- Middle section of a steering servo's housing, z 1.6 to 24.4 above its floor; x and y from its centre. It must pass a 60.5 x 30 mm opening.
- Takes 3.2 W from a motor of 24.4 mm diameter, at x 12.05, whose can reaches down to z 5. Injected silicone, 1.5 W/m K, fills the gap.
- Circuit board: 25.7 mm wide, x −28.2 to −0.8, z 7.2 to 8.4, pushed up from below.
- Bottom cover: lip 56.4 x 25.8 mm, corner radius 2.5, up to z 3.1.
- At (±26.2, ±11): 2.5 mm screws right through, 4.4 mm pegs from below, 4.3 mm pegs from above.
- Potentiometer at x −15.4: 23.6 mm wide, hanging down to z 19.
- Lead grommet: 6 mm wide, in the −x wall, z 1.6 to 5.2.
- Dust and splashed fuel.
- 20,000 a year.

Heat decides the material. A 1.7 mm nylon wall round the motor would add some 20 K at 3.2 W; in aluminium the drop is negligible.

Nearly everything inside runs straight through in z, so the part is a sawn extrusion. Unlike a casting it needs no draft, and the motor's round seat, radius 12.45 mm, keeps an even gap of 0.25 mm. The four 4.6 mm screw channels open into the board's and the motor's rooms, which leaves the die two hollows to form, not six.

Milling adds what the section cannot have: a rebate of 56.6 x 26 mm up to z 8.4, whose ledge stops the board and whose mouth takes the cover's lip; the lead's notch; and lead-ins.

Ten grooves a side, 1 mm wide and 0.4 mm deep, add surface. The corners lie at the grooves' depth, so the cutter runs out without marking them. What the grooves gain in the car's airflow is to be tested.

Both end faces meet the parts above and below flat, and left dry, such joints let splashed fuel creep through to the board. So each joint gets an unbroken bead of non-setting polyurethane jointing compound, which withstands petrol. It is laid about 0.5 mm thick on the end face, close outside the screw channels and, at the lead's notch, across the grommet; the screws press it out to a film, so the heights hold. As the channels open into the rooms, the same compound goes under the screws' heads, and also round the lead in its grommet. The motor's silicone won't do, as petrol swells it.

The model, in FreeCAD:

```python
"""Middle case."""

import math

import FreeCAD as App
import Part
from FreeCAD import Vector

CASE_L, CASE_W, CASE_R = 59.5, 29.1, 1.2  # middle case and bottom cover
BASE_TOP = 1.6
MIDDLE_TOP = 24.4
LEAD_IN = 0.3
SCREW_X, SCREW_Y = 26.2, 11.0  # case screws
CORNERS = [(sx * SCREW_X, sy * SCREW_Y) for sx in (-1, 1) for sy in (-1, 1)]
GROOVES, GROOVE_Z, GROOVE_PITCH, GROOVE_W, GROOVE_DEPTH = 10, 3.2, 2.1, 1.0, 0.4
RIBS_L = 56.6  # the ribs between the grooves end short of the plain corners
SEAT_R, SEAT_WALL, SEAT_MOUTH, SEAT_LEAD_IN = 12.45, 1.5, 16.0, 0.5  # round motor seat, open toward the end wall
VOID_X, VOID_W, CHANNEL_D = 27.8, 24.8, 4.6  # inner faces and screw channels
REBATE_L, REBATE_W, REBATE_R = 56.6, 26.0, 2.5  # takes the bottom cover's lip and the board
NOTCH_W, NOTCH_TOP = 6.0, 5.2  # for the lead grommet

GEAR_MODULE = 0.3
MOTOR_PINION, WHEEL_1 = 14, 66  # teeth
MOTOR_EASE = 0.05  # the motor stands this much further out than its gears' nominal centre distance, so that their mesh doesn't bind
MOTOR_X = GEAR_MODULE * (MOTOR_PINION + WHEEL_1) / 2 + MOTOR_EASE
BOARD_Z = 7.2
BOARD_T = 1.2
BOARD_TOP = BOARD_Z + BOARD_T
Z_AXIS = Vector(0, 0, 1)


def rounded_rectangle(length, width, radius, z):
    x, y = length / 2 - radius, width / 2 - radius
    centres = [(x, y), (-x, y), (-x, -y), (x, -y)]
    arcs = [
        Part.makeCircle(radius, Vector(cx, cy, z), Z_AXIS, 90 * i, 90 * (i + 1))
        for i, (cx, cy) in enumerate(centres)
    ]
    edges = []
    for i, arc in enumerate(arcs):
        following = arcs[(i + 1) % 4]
        edges += [arc, Part.makeLine(arc.Vertexes[-1].Point, following.Vertexes[0].Point)]
    return Part.Wire(edges)


def seam_inward(tool, x, y):
    """Turn a round tool about its own axis, so that its seam lies in the open middle of the case."""
    return tool.rotated(Vector(x, y, 0), Z_AXIS, -90 if y > 0 else 90)


def board_room_outline():
    """A rectangle that ends at the round wall of the motor seat, with rounded corners there."""
    radius = 1.2
    half_w = VOID_W / 2
    wall_r = SEAT_R + SEAT_WALL
    motor = Vector(MOTOR_X, 0, BASE_TOP)
    reach = math.sqrt((wall_r + radius) ** 2 - (half_w - radius) ** 2)
    centre = Vector(MOTOR_X - reach, half_w - radius, BASE_TOP)
    to_motor = (motor - centre).normalize()
    start = centre + Vector(0, radius, 0)
    middle = centre + (to_motor + Vector(0, 1, 0)).normalize() * radius
    end = centre + to_motor * radius

    def opposite(p):
        return Vector(p.x, -p.y, p.z)

    edges = [
        Part.Arc(start, middle, end).toShape(),
        Part.Arc(end, Vector(MOTOR_X - wall_r, 0, BASE_TOP), opposite(end)).toShape(),
        Part.Arc(opposite(end), opposite(middle), opposite(start)).toShape(),
    ]
    edges += Part.makePolygon([
        opposite(start),
        Vector(-VOID_X, -half_w, BASE_TOP),
        Vector(-VOID_X, half_w, BASE_TOP),
        start,
    ]).Edges
    return Part.Wire(edges)


def middle_case_section():
    """The extruded section: a room for the board, a round seat for the motor, a channel in each corner, and a pad for the ribs on each side."""
    height = MIDDLE_TOP - BASE_TOP
    board_room = Part.Face(board_room_outline()).extrude(Vector(0, 0, height))

    motor_room = Part.makeCylinder(SEAT_R, height, Vector(MOTOR_X, 0, BASE_TOP))
    mouth = Part.makeBox(VOID_X - MOTOR_X, SEAT_MOUTH, height, Vector(MOTOR_X, -SEAT_MOUTH / 2, BASE_TOP))
    end_l = CHANNEL_D - 1.4
    end_room = Part.makeBox(end_l, 2 * SCREW_Y, height, Vector(VOID_X - end_l, -SCREW_Y, BASE_TOP))
    motor_room = motor_room.multiFuse([mouth, end_room]).removeSplitter()

    outline = rounded_rectangle(CASE_L, CASE_W - 2 * GROOVE_DEPTH, CASE_R, BASE_TOP)
    section = Part.Face(outline).extrude(Vector(0, 0, height))
    pads = Part.makeBox(RIBS_L, CASE_W, height, Vector(-RIBS_L / 2, -CASE_W / 2, BASE_TOP))
    section = section.fuse(pads).removeSplitter()
    section = section.cut(board_room).cut(motor_room)
    for x, y in CORNERS:
        channel = Part.makeCylinder(CHANNEL_D / 2, height, Vector(x, y, BASE_TOP))
        section = section.cut(seam_inward(channel, x, y))
    return section.removeSplitter()


case = middle_case_section()  # both end faces get a bead of jointing compound on assembly
rebate = Part.Face(rounded_rectangle(REBATE_L, REBATE_W, REBATE_R, BASE_TOP))
case = case.cut(rebate.extrude(Vector(0, 0, BOARD_TOP - BASE_TOP)))
case = case.cut(Part.makeBox(6, NOTCH_W, NOTCH_TOP - BASE_TOP, Vector(-CASE_L / 2 - 3, -NOTCH_W / 2, BASE_TOP)))
grooves = [
    Part.makeBox(
        CASE_L + 2, 2 * GROOVE_DEPTH, GROOVE_W,
        Vector(-CASE_L / 2 - 1, side * CASE_W / 2 - GROOVE_DEPTH, GROOVE_Z + k * GROOVE_PITCH - GROOVE_W / 2),
    )
    for side in (1, -1) for k in range(GROOVES)
]  # cooling grooves
case = case.cut(grooves).removeSplitter()

# Lead-ins of the motor seat, the channels and the rebate
depth = SEAT_LEAD_IN + 1
case = case.cut(Part.makeCone(SEAT_R - 1, SEAT_R + SEAT_LEAD_IN, depth, Vector(MOTOR_X, 0, MIDDLE_TOP - depth)))
depth = LEAD_IN + 1
small_r, large_r = CHANNEL_D / 2 - 1, CHANNEL_D / 2 + LEAD_IN
for x, y in CORNERS:
    top = Part.makeCone(small_r, large_r, depth, Vector(x, y, MIDDLE_TOP - depth))
    bottom = Part.makeCone(large_r, small_r, depth, Vector(x, y, BASE_TOP))
    case = case.cut(seam_inward(top, x, y)).cut(seam_inward(bottom, x, y))
rebate_lead_in = Part.makeLoft([
    rounded_rectangle(REBATE_L + 2 * LEAD_IN, REBATE_W + 2 * LEAD_IN, REBATE_R + LEAD_IN, BASE_TOP),
    rounded_rectangle(REBATE_L + 2 * LEAD_IN - 2, REBATE_W + 2 * LEAD_IN - 2, REBATE_R + LEAD_IN - 1, BASE_TOP + 1),
], True, True)
case = case.cut(rebate_lead_in)

result = case.removeSplitter()
Part.show(result)
```
